- The pilot's camera hangs under a drone's nose. This part holds it and lets its tilt be set.
- Datum: underside of the nose tray, on the centreline; x fore and aft, z down.
- Tray: 1.52 mm sheet with 3.4 mm holes for M3 screws at x ±8.
- Camera: 90 g. Its neck is 34 mm wide and 20 mm long, with an M3 thread in each side at x 0, z 41.5. It is trimmed about these threads by up to 5 degrees either way.
- Beside the neck, the camera's rounded body begins 6 mm below the threads.
- Load: the camera's weight, under vibration and landing shocks.
- Rain and spray from wet grass.
- One an aircraft, 300 a year.

The camera has a thread on each side and the tray has two holes above it, so a U of sheet joins them with nothing else. It is laser-cut from 1.52 mm 5052-H32 and bent twice; at 300 a year that needs no tool of its own.

The inside width is 34 mm, the same as the camera's neck. The two M3 screws draw the sides onto it, and their friction holds the tilt.

Each side is 26 mm wide, a little more than the neck, and 46 mm high. That leaves 4.5 mm of metal beyond the hole's centre, yet ends about 1.5 mm before the camera's rounded body, so the camera can be tilted by about 6 degrees either way before the two touch.

The web has two 3.4 mm holes, 16 mm apart along the aircraft. Two screws keep the camera pointing straight ahead, where a single one would let it turn.

The part in build123d (millimetres):

```python
"""Camera bracket. Lies on its back here, with x fore and aft."""

from build123d import *

CLEAR = {3: 3.4, 4: 4.5, 5: 5.5, 6: 6.6, 8: 8.4}
TRAY_T = 1.52
COVER_Z = 495
CAMERA_AT = (0, -355, 429)
CAMERA_EAR = (17, 23)
BRACKET_SCREW = 8
UP = (0, 0, 1)
BOTH = (1, -1)
UNDER = (Align.CENTER, Align.CENTER, Align.MAX)


def at(point, out=UP):
    """A hole's mouth or a screw's seat; z points out of the work."""
    return Location(Plane(tuple(point), z_dir=tuple(out)))


def drill(mouths, d, depth):
    with Locations(*mouths):
        Cylinder(d / 2, depth, align=UNDER, mode=Mode.SUBTRACT)


def panel(u, v, r=0, mode=Mode.ADD):
    with Locations((sum(u) / 2, sum(v) / 2)):
        size = abs(u[1] - u[0]), abs(v[1] - v[0])
        RectangleRounded(*size, r, mode=mode) if r else Rectangle(*size, mode=mode)


def channel(width, height, t, half):
    """A bent U along x with its underside on z = 0; the inner radius is one thickness."""
    with BuildSketch(Plane.YZ) as section:
        panel((-width / 2, width / 2), (0, 2 * height), 2 * t)
        panel((t - width / 2, width / 2 - t), (t, 2 * height), t, Mode.SUBTRACT)
        panel((-width, width), (height, 3 * height), mode=Mode.SUBTRACT)
    extrude(section.sketch, half, both=True)


BRACKET_EYE = COVER_Z - TRAY_T - CAMERA_AT[2] - CAMERA_EAR[1]
BRACKET_W, BRACKET_H, BRACKET_HALF = 2 * (CAMERA_EAR[0] + TRAY_T), round(BRACKET_EYE + 4.5), 13

with BuildPart() as bracket:
    channel(BRACKET_W, BRACKET_H, TRAY_T, BRACKET_HALF)
    drill([at((s * BRACKET_SCREW, 0, TRAY_T)) for s in BOTH], CLEAR[3], TRAY_T)
    drill([at((0, s * BRACKET_W / 2, BRACKET_EYE), (0, s, 0)) for s in BOTH], CLEAR[3], TRAY_T)

result = bracket.part
```
